A robot reducer's carrier has two plates, ground in line as a bolted pair. This one faces the motor; 2,000 a year. With z = 0 at the gears' middle and +z toward the motor, its inner face is at 15.2 and its outer face at 41.

Main rollers run directly on it, on an 11° cone from Ø103.7 at 15.2 to Ø110.3 at 32.1, and need a rib there. The cup around them opens to Ø120.4.

At radius 33.75, at 0°, 120° and 240°, sit Ø28 crank cups, outer faces at 33, each with a 0.5 shim and a 1.2 circlip. Ø30 washers reach 17.9. At radius 41.25, at 60°, 180° and 300°, come Ø17.01 spigots, 10 long, and M8 bolts whose Ø27 x 5 heads must lie flush and pull 30 kN each.

The shaft's Ø32 x 7 bearing starts at 30. The link loads the rollers with 14 kN across the axis. The workshop must be able to pull the plate off its spigots.

With rollers running straight on the plate, bearing steel is the natural choice: 100Cr6, forged, turned and bored, with the track hardened. Track and bores are ground with the partner plate bolted on, and a conical mark on the inner face records the match.

The rib is Ø116. It backs the rollers' large ends and clears the cup's mouth by 2.2 a side. No wheel can grind a sharp corner between track and rib, and the rounding left there would lift the rollers' edges. So the track has a relief groove at the rib's foot, 0.8 wide and 0.3 deep, with a rounded root. It takes 0.8 from the length on which the rollers bear, but leaves the rib's face whole for their ends.

Crank bores run through, 0.012 tight on the cups, with a groove for each circlip. Inside, Ø31 recesses give the washers room. The spigot seats are 10.5 deep, so the plate lands on the sleeves' shoulders and not on the spigots' ends.

Ø28 recesses, 5 deep, sink the bolt heads flush. The holes below them are Ø12.2. Three M8 threads, 14 deep on Ø85, take a puller. The spigots are only 0.01 tight, so these are enough to draw the plate off.

CAD program (FreeCAD, mm):

```python
"""Input plate."""

from math import cos, radians, sin, tan
import FreeCAD as App
import Part
from FreeCAD import Vector

EDGE, SMALL_EDGE = 0.5, 0.3  # lead-in on bores, seats and shaft ends
GAP = 0.01
TIGHT = 0.012  # interference of a small bearing ring that a shoulder or circlip holds: m5 on shafts, M6 in bores
TAP_DRILL = {5: 4.2, 6: 5, 8: 6.8, 12: 10.2}
RUN_OUT = 4  # drilled beyond a blind thread
LAND_END = 16
DISC_W, DISC_PLAY = 11, 0.1
MODULE = 1.25
PINION_TEETH = 18
PLANET_TEETH = 36
CRANK_R = MODULE * (PINION_TEETH + PLANET_TEETH) / 2
PLANET_W = 6
CONE_SEAT = 18
INNER_WASHER_T = 1
WASHER_RECESS_D = 31
WASHER_RECESS_END = 18.4
DISC_IN = PLANET_W / 2 + INNER_WASHER_T + DISC_PLAY
CUP_D = 28
CRANK_BORE_D = CUP_D - TIGHT
CRANK_BEARING_W = 15
CUP_FACE = CONE_SEAT + CRANK_BEARING_W
SHIM_T = 0.5
MAIN_MOUTH_D = 120.4
MAIN_W = 13
OUTER_ANGLE = 12
INNER_ANGLE = 11
MAIN_ROLLER_END = 289
MAIN_APEX = MAIN_W - MAIN_MOUTH_D / 2 / tan(radians(OUTER_ANGLE))  # where all the cones meet the axis
RIB = round(MAIN_APEX + MAIN_ROLLER_END * cos(radians(INNER_ANGLE)) + 2 * GAP, 2)
PRELOAD_T = 2.6
INPUT_CUP = LAND_END + PRELOAD_T
PLATE_D, PLATE_IN = 115, DISC_IN + DISC_W + DISC_PLAY
INPUT_FACE, RIB_D, RIB_TOP = 41, 116, 38
TRACK_RELIEF_W, TRACK_RELIEF_DEPTH, TRACK_RELIEF_R = 0.8, 0.3, 0.2  # groove at the rib's foot, in which the track's wheel runs out
PULLER_THREAD, PULLER_PCD, PULLER_ANGLE = 8, 85, -30
PULLER_DEPTH = 14
MATCH_R, MATCH_D = 22, 3  # the plates are ground as a bolted pair, and go together again with these marks face to face
POST_PCD = 82.5
POST_ANGLE = 60
POST_HOLE_D = 12.2
SLEEVE_SEAT_D = 17
SLEEVE_SPIGOT_L = 10
SLEEVE_END = PLATE_IN + SLEEVE_SPIGOT_L
SLEEVE_SEAT_END = SLEEVE_END + EDGE
HEAD_SEAT_D = 28
HEAD_H = 5
BALL_BEARING_D = 32
FRONT_TIGHT = 0.01
FRONT_SEAT_D = BALL_BEARING_D - FRONT_TIGHT
CENTRE_BORE_D = 28
FRONT_SEAT = 30
CLIP_T = 1.2
CLIP_GROOVE_W = 1.3
CRANK_GROOVE_D = 29.4
INPUT_CLIP = CUP_FACE + SHIM_T
INPUT_GROOVE = INPUT_CLIP + CLIP_T - CLIP_GROOVE_W


def polar(r, angle):
    return r * cos(radians(angle)), r * sin(radians(angle))


def circle_of(pcd, count, start=0):
    return [polar(pcd / 2, start + 360 * k / count) for k in range(count)]


CRANKS = circle_of(2 * CRANK_R, 3)
POSTS = circle_of(POST_PCD, 3, POST_ANGLE)
PULLER_HOLES = circle_of(PULLER_PCD, 3, PULLER_ANGLE)
MATCH_MARK = polar(MATCH_R, POST_ANGLE)


def section(*points):
    """Half of a round piece's section, from (radius, z) corners."""
    corners = [Vector(r, 0, z) for r, z in points]
    return Part.Face(Part.makePolygon(corners + corners[:1]))


def turned(half):
    """The round piece with this half section."""
    return half.revolve(Vector(0, 0, 0), Vector(0, 0, 1), 360)


def rims(part, z, *diameters):
    """The circular edges of these diameters at height z."""
    return [e for e in part.Edges if isinstance(e.Curve, Part.Circle) and abs(e.Curve.Center.z - z) < 1e-3 and any(abs(2 * e.Curve.Radius - d) < 1e-3 for d in diameters)]


def track_r(z):
    """Radius of a main bearing's inner track, z from the back of its cup."""
    return (z - MAIN_APEX) * tan(radians(INNER_ANGLE))


def inner_recesses():
    """What is cut into a plate's inner face: room for the thrust washers, the sleeves' seats and the match mark."""
    washer = section((0, PLATE_IN), (WASHER_RECESS_D / 2, PLATE_IN), (WASHER_RECESS_D / 2, WASHER_RECESS_END), (CRANK_BORE_D / 2 + SMALL_EDGE, WASHER_RECESS_END),
                     (0, WASHER_RECESS_END + CRANK_BORE_D / 2 + SMALL_EDGE))
    seat = section((0, PLATE_IN), (SLEEVE_SEAT_D / 2 + SMALL_EDGE, PLATE_IN), (SLEEVE_SEAT_D / 2, PLATE_IN + SMALL_EDGE), (SLEEVE_SEAT_D / 2, SLEEVE_SEAT_END), (0, SLEEVE_SEAT_END))
    mark = section((0, PLATE_IN), (MATCH_D / 2, PLATE_IN), (0, PLATE_IN + MATCH_D / 2))
    recesses = []
    for half, places in ((washer, CRANKS), (seat, POSTS), (mark, [MATCH_MARK])):
        recess = turned(half)
        recesses += [recess.translated(Vector(x, y, 0)) for x, y in places]
    return recesses


rib, recesses = INPUT_CUP + RIB, inner_recesses()
track_end, track_end_r = rib - TRACK_RELIEF_W, track_r(RIB - TRACK_RELIEF_W)
relief_start_r, relief_end_r = track_end_r - TRACK_RELIEF_DEPTH, track_r(RIB) - TRACK_RELIEF_DEPTH
plate = turned(section((CENTRE_BORE_D / 2, PLATE_IN), (track_r(PLATE_IN - INPUT_CUP), PLATE_IN), (track_end_r, track_end), (relief_start_r, track_end), (relief_end_r, rib), (RIB_D / 2, rib), (RIB_D / 2, RIB_TOP - EDGE),
                       (PLATE_D / 2, RIB_TOP), (PLATE_D / 2, INPUT_FACE), (FRONT_SEAT_D / 2, INPUT_FACE), (FRONT_SEAT_D / 2, FRONT_SEAT), (CENTRE_BORE_D / 2, FRONT_SEAT)))
plate = plate.makeFillet(TRACK_RELIEF_R, rims(plate, track_end, 2 * relief_start_r) + rims(plate, rib, 2 * relief_end_r))
plate = plate.makeChamfer(EDGE, rims(plate, INPUT_FACE, PLATE_D, FRONT_SEAT_D) + rims(plate, PLATE_IN, CENTRE_BORE_D, 2 * track_r(PLATE_IN - INPUT_CUP)))

down = Vector(0, 0, -1)
holes = []
for x, y in CRANKS:
    holes.append(Part.makeCylinder(CRANK_BORE_D / 2, INPUT_FACE - PLATE_IN, Vector(x, y, PLATE_IN)))
    holes.append(Part.makeCylinder(CRANK_GROOVE_D / 2, CLIP_GROOVE_W, Vector(x, y, INPUT_GROOVE)))
for x, y in POSTS:
    holes.append(Part.makeCylinder(POST_HOLE_D / 2, INPUT_FACE - PLATE_IN, Vector(x, y, PLATE_IN)))
    holes.append(Part.makeCylinder(HEAD_SEAT_D / 2, HEAD_H, Vector(x, y, INPUT_FACE), down))
for x, y in PULLER_HOLES:
    holes.append(Part.makeCylinder(PULLER_THREAD / 2, PULLER_DEPTH, Vector(x, y, INPUT_FACE), down))
    holes.append(Part.makeCylinder(TAP_DRILL[PULLER_THREAD] / 2, PULLER_DEPTH + RUN_OUT, Vector(x, y, INPUT_FACE), down))
for hole in holes:
    plate = plate.cut(hole)

plate = plate.makeChamfer(EDGE, rims(plate, INPUT_FACE, CRANK_BORE_D))
plate = plate.makeChamfer(SMALL_EDGE, rims(plate, INPUT_FACE, HEAD_SEAT_D, PULLER_THREAD))
for recess in recesses:
    plate = plate.cut(recess)

result = plate.removeSplitter()
Part.show(result)
```
